The electronics of an outdoor charger lie in a plastic tub under a screwed lid. This part seals the joint between them.

- Line of the joint: a 194 mm square with corners of R10, measured on its centre line.
- Lid side: a groove 4 mm wide, facing the wall.
- Tub side: a tongue about 2.3 mm wide on the same line. With the lid screwed home, 2 mm remain between tongue and groove floor.
- Six screws hold the lid, 80 mm apart along the two upright sides. Top and bottom have none between the corners, so the seal must not push the lid up there.
- Both parts are moulded, and slightly uneven.
- Splash water, -30 to +50 °C; the lid may be opened for repair.
- It must stay in the lid during assembly. The shop has no machine to dispense sealant.

The unscrewed top and bottom decide the material. Solid rubber squeezed enough to follow uneven mouldings would push the lid up between the corners. Closed-cell EPDM foam yields at low pressure, keeps water out of its cells and stands frost and weather.

The section is 4 mm wide, to fill the groove, and 3 mm high. In the 2 mm gap it is squeezed by 1 mm, a third of its height. That takes up several tenths of unevenness and still leaves pressure on the tongue. The tongue is narrower than the foam, so it bears on the middle and the edges can bulge.

The ring is die-cut in one piece from self-adhesive sheet. It has no joint that could leak, and it stays in the lid when the lid is turned over. Being cut to shape, it lies flat round the R10 corners, where a bent strip could crease.

The model, in CadQuery:

```python
"""Lid gasket."""

import cadquery as cq

GROOVE_W = 4
GASKET_H = 3
SEAL_W = 194
SEAL_R = 10


def grown(by):
    """The seal line's outline, grown by a distance, as a plate."""
    return (
        cq.Workplane("XY")
        .rect(SEAL_W + 2 * by, SEAL_W + 2 * by)
        .extrude(GASKET_H)
        .edges("|Z")
        .fillet(SEAL_R + by)
    )


gasket = grown(GROOVE_W / 2).cut(grown(-GROOVE_W / 2))

result = gasket
```
